This housing holds the worm drive that turns a gear shaper's positioning screw, and rocks with it on two trunnions. Sizes are in mm from where the trunnion and screw axes cross.

- Trunnion pins: 50.05 across, pressed in 33 deep from both sides. Their bushes start 140 from the middle, and the housing needs 0.25 of play to each.
- Screw: two taper bearings, 110 outside, backed at 6.25 below and 56.25 above. A 120 x 12 seal goes beneath.
- Worm: across the screw, 84 forward and 158 up, in bearings of 62. The servo's flange, 136 square, seats 97 to the near side on four M8 in a 90 square, and a cap 108 to the far side on six M8 on a 112 circle.
- Wheel: 140 across, lowered in from above.
- Lid: seats 232 up, on four M6 on a 174 circle.
- Oil: a bath that wets the worm, which is 42 across, while the screw leans 14° to the rear. Any surplus must drip straight down.
- Oil fittings: a distributor on the front, on two M5 62 apart; three feeds to the worm and a breather, all M10x1; a drain plug, M16x1.5.
- Load: 20 kN along the screw, either way.
- Room: the lower end swings in an opening 276 long.
- 20 a year.

Pressing a 50.05 mm pin into a 50 mm seat stretches the boss by up to 170,000 x 0.05/50 = 170 MPa. The wall there is 11 mm, so I choose ductile iron GJS-600 over brittle grey iron. Foam patterns in sand suit 20 castings a year, as they need no core boxes.

The body is a barrel of 194 mm. Its upper room is 150 mm, so wheel and upper bearing go in from above, and the wall is 22 mm. Below it the bore narrows to 100 between the bearings. Each shoulder takes the 20 kN on 1,650 mm², or 12 MPa.

A box 136 mm square crosses the front for the worm, with a rib under it. Its 62 mm bore runs right through. Screw, worm and trunnion bores are cut in one set-up, which keeps the 84 mm centres true.

A 12 mm hole drilled up the wall opens into the worm's bore about 8 mm below its axis. It sets the oil's level and drains the surplus. Its lip lies 30 mm behind that axis, so with the screw leaning 14° the oil stands 30 sin 14° + 8 cos 14° = 15 mm below the axis, and wets the lowest 6 mm of the worm. The rear has a round pad of 124 mm.

CAD program (CadQuery, mm):

```python
"""Gear housing."""

import math
import cadquery as cq

LEAD_IN = 1
EDGE_BREAK = 0.5
CAST_FILLET = 5
UPPER_HALF = 141
TRUNNION_COLLAR = 72
TRUNNION_SHANK = (50, 33)
TRUNNION_PLAY = 0.25
BUSH_PROUD = 1
THRUST_Z, SCREW_SEAL_Z = (-30, 80), -46
HOUSING_D, HOUSING_Z, WHEEL_ROOM = 194, (-48, 232), 150
WORM_X = 84
WORM_Z = 158
WORM_BOX = 136
WORM_BOX_Y = (-97, 108)
WORM_PAD_T, WORM_PAD_Z = 24, (76, 238)
HOUSING_PAD, HOUSING_PAD_ROOT = (124, -101, 152), (146, 40)  # diameter, face, height; diameter, depth
HOUSING_RIB = ((24, 87, -14), (68, 72, 92))  # diameter, middle and height of its foot and its head
FLANGE_L = 120
FLANGE_SCREWS = 90
WORM_CAP, WORM_CAP_PCD = [(132, 0, 42), (72, 42, 96)], 112
LID_T = 8
LID_PCD = 174
OVERFLOW_D, OVERFLOW_AT = 12, (48, 71)
DISTRIBUTOR = (78, 38, 22)
PORT_D, PORT_PITCH, PORT_DEPTH, PLUG_D, PLUG_PITCH, PLUG_DEPTH = 10, 1, 8, 16, 1.5, 12
GEAR_DISTRIBUTOR_AT = (3, 149)
PITCH = {5: 0.8, 6: 1, 8: 1.25}
BEARING = {"30212": (60, 110, 23.75), "30206": (30, 62, 17.25)}
SEALS = {"Screw seal": (100, 120, 12)}

GEAR_FRONT = WORM_X + WORM_BOX / 2
GEAR_TOP = WORM_Z + WORM_BOX / 2
TRUNNION_Y = UPPER_HALF - BUSH_PROUD - TRUNNION_PLAY


def facing(origin, x_dir, normal):
    return cq.Plane(origin=origin, xDir=x_dir, normal=normal)


FLANGE_SEAT = facing((WORM_X, WORM_BOX_Y[0], WORM_Z), (0, 0, 1), (0, -1, 0))
WORM_CAP_SEAT = facing((WORM_X, WORM_BOX_Y[1], WORM_Z), (0, 0, 1), (0, 1, 0))
LID_SEAT = facing((0, 0, HOUSING_Z[1]), (1, 0, 0), (0, 0, 1))
BOTTOM_SEAT = facing((0, 0, HOUSING_Z[0]), (1, 0, 0), (0, 0, -1))
HOUSING_PAD_SEAT = facing((HOUSING_PAD[1], 0, HOUSING_PAD[2]), (0, -1, 0), (-1, 0, 0))
TRUNNION_FACES = [facing((0, side * TRUNNION_Y, 0), (1, 0, 0), (0, side, 0)) for side in (-1, 1)]
GEAR_DISTRIBUTOR = facing((GEAR_FRONT, *GEAR_DISTRIBUTOR_AT), (0, 1, 0), (1, 0, 0))
GEAR_PORTS = [
    facing((112, -30, GEAR_TOP), (1, 0, 0), (0, 0, 1)),
    facing((112, -12, GEAR_TOP), (1, 0, 0), (0, 0, 1)),
    facing((GEAR_FRONT, 74, WORM_Z), (0, 1, 0), (1, 0, 0)),
]
BREATHER_X, BREATHER_Y = math.cos(math.radians(230)), math.sin(math.radians(230))
BREATHER = facing(
    ((HOUSING_D / 2 - 1) * BREATHER_X, (HOUSING_D / 2 - 1) * BREATHER_Y, 210),
    (0, 0, 1),
    (BREATHER_X, BREATHER_Y, 0),
)
DRAIN = facing((HOUSING_D / 2 - 1, 0, THRUST_Z[0]), (0, 1, 0), (1, 0, 0))


def seat(place, diameter, depth, edge=LEAD_IN):
    """A bore with a lead-in at the mouth."""
    r = diameter / 2
    bore = (
        cq.Workplane("XZ")
        .polyline([(0, -depth), (r, -depth), (r, -edge), (r + edge, 0), (0, 0)])
        .close()
        .revolve()
    )
    return bore.val().moved(place.location)


def drill(body, place, *steps):
    """Coaxial holes of (diameter, depth); a negative depth clears a spot above the place."""
    for diameter, depth in steps:
        body = body.cut(cq.Workplane(place).circle(diameter / 2).extrude(-depth))
    return body


def tap(body, heads, thread, length):
    """Tapped holes for screws of that length under the head."""
    depth = math.ceil(length + 1.5 * PITCH[thread])
    core = round(thread - PITCH[thread] + 0.01, 1)
    body = body.cut(heads.circle(thread / 2).extrude(-depth, combine=False))
    return body.cut(heads.circle(core / 2).extrude(-math.ceil(depth + 3 * PITCH[thread]), combine=False))


def is_saddle(edge):
    """Whether an edge is the curve in which two round bodies meet."""
    return edge.geomType() not in ("LINE", "CIRCLE")


def gear_housing_casting():
    # barrel with a boss on each side
    body = (
        cq.Workplane("XY", origin=(0, 0, HOUSING_Z[0]))
        .circle(HOUSING_D / 2)
        .extrude(HOUSING_Z[1] - HOUSING_Z[0])
    )
    bosses = cq.Workplane("XZ", origin=(0, TRUNNION_Y, 0)).circle(TRUNNION_COLLAR / 2).extrude(2 * TRUNNION_Y)
    body = body.union(bosses)
    body = body.edges().filter(is_saddle).fillet(CAST_FILLET)

    # round pad at the rear
    root_d, root_depth = HOUSING_PAD_ROOT
    pad = cq.Solid.makeCone(root_d / 2, HOUSING_PAD[0] / 2, root_depth, cq.Vector(0, 0, -root_depth))
    body = body.union(cq.Workplane(obj=pad.moved(HOUSING_PAD_SEAT.location)))
    body = body.edges().filter(lambda e: is_saddle(e) and e.Center().x < -40).fillet(CAST_FILLET)

    # worm box with a pad at each end
    box_x = WORM_X - WORM_BOX / 2
    worm_box = (
        cq.Workplane("XY")
        .box(WORM_BOX, WORM_BOX_Y[1] - WORM_BOX_Y[0], WORM_BOX, centered=False)
        .translate((box_x, WORM_BOX_Y[0], WORM_Z - WORM_BOX / 2))
    )
    body = body.union(worm_box)
    worm_pad = (
        cq.Workplane("XY")
        .box(GEAR_FRONT - HOUSING_D / 2, WORM_PAD_T, WORM_PAD_Z[1] - WORM_PAD_Z[0], centered=False)
        .edges("|Y")
        .fillet(3)
    )
    for y in (WORM_BOX_Y[0], WORM_BOX_Y[1] - WORM_PAD_T):
        body = body.union(worm_pad.translate((HOUSING_D / 2, y, WORM_PAD_Z[0])))

    # rib under the worm box
    (foot_d, foot_x, foot_z), (head_d, head_x, head_z) = HOUSING_RIB
    rib = (
        cq.Workplane(facing((foot_x, 0, foot_z), (-1, 0, 0), (0, 0, 1)))
        .circle(foot_d / 2)
        .workplane(offset=head_z - foot_z)
        .center(foot_x - head_x, 0)
        .circle(head_d / 2)
        .loft()
    )
    return body.union(rib)


(_, cup, width), (low, high), (bottom, top) = BEARING["30212"], THRUST_Z, HOUSING_Z
_, seal, seal_width = SEALS["Screw seal"]
floor = SCREW_SEAL_Z + seal_width

housing = gear_housing_casting()
edges = housing.faces(">X").edges("|Y").filter(lambda e: e.Length() > 100).vals()
for place in (BOTTOM_SEAT, LID_SEAT, FLANGE_SEAT, WORM_CAP_SEAT, HOUSING_PAD_SEAT, *TRUNNION_FACES):
    edges += housing.faces(cq.NearestToPointSelector(place.origin.toTuple())).edges().vals()
housing = housing.newObject(edges).chamfer(EDGE_BREAK)

# bores
housing = (
    housing.cut(seat(BOTTOM_SEAT, seal, floor - bottom))
    .cut(seat(facing((0, 0, floor), (1, 0, 0), (0, 0, -1)), cup, low + width - floor))
    .cut(seat(LID_SEAT, WHEEL_ROOM, top - high))
    .cut(seat(facing((0, 0, high), (1, 0, 0), (0, 0, 1)), cup, width))
    .cut(cq.Workplane("XY", origin=(0, 0, low)).circle((cup - 10) / 2).extrude(high - low))
)
for place in (FLANGE_SEAT, WORM_CAP_SEAT):
    housing = housing.cut(seat(place, BEARING["30206"][1], WORM_BOX_Y[1] - WORM_BOX_Y[0]))
for place in TRUNNION_FACES:
    housing = housing.cut(seat(place, TRUNNION_SHANK[0], TRUNNION_SHANK[1] + 1))

# small holes
flange_bolts = cq.Workplane(FLANGE_SEAT).workplane(offset=FLANGE_L - 14).rarray(FLANGE_SCREWS, FLANGE_SCREWS, 2, 2)
worm_cap_screws = (
    cq.Workplane(WORM_CAP_SEAT).workplane(offset=WORM_CAP[0][2]).polarArray(WORM_CAP_PCD / 2, 0, 360, 6)
)
lid_screws = cq.Workplane(LID_SEAT).workplane(offset=LID_T).polarArray(LID_PCD / 2, 0, 360, 4)
distributor_screws = (
    cq.Workplane(GEAR_DISTRIBUTOR).workplane(offset=DISTRIBUTOR[2]).pushPoints([(-31, 12), (31, 12)])
)
housing = tap(housing, flange_bolts, 8, 120)
housing = tap(housing, worm_cap_screws, 8, 55)
housing = tap(housing, lid_screws, 6, 20)
housing = tap(housing, distributor_screws, 5, 30)

port_thread = ((PORT_D, PORT_DEPTH + 2), (PORT_D - PORT_PITCH, PORT_DEPTH + 4))
for place in GEAR_PORTS:
    housing = drill(housing, place, *port_thread, (5, 64))
housing = drill(housing, BREATHER, *port_thread, (4, 30), (18, -3))
housing = drill(
    housing, DRAIN, (PLUG_D, PLUG_DEPTH + 3), (PLUG_D - PLUG_PITCH, PLUG_DEPTH + 8), (6, 50), (24, -3)
)

# the overflow opens beside the worm, keeps its teeth just in the oil, and drips straight down
overflow = (
    cq.Workplane(facing((*OVERFLOW_AT, 0), (-1, 0, 0), (0, 1, 0)))
    .polyline([
        (0, bottom),
        (OVERFLOW_D / 2, bottom),
        (OVERFLOW_D / 2, WORM_Z),
        (0, WORM_Z + 0.3 * OVERFLOW_D),
    ])
    .close()
    .revolve()
)
housing = housing.cut(overflow)

result = housing
```
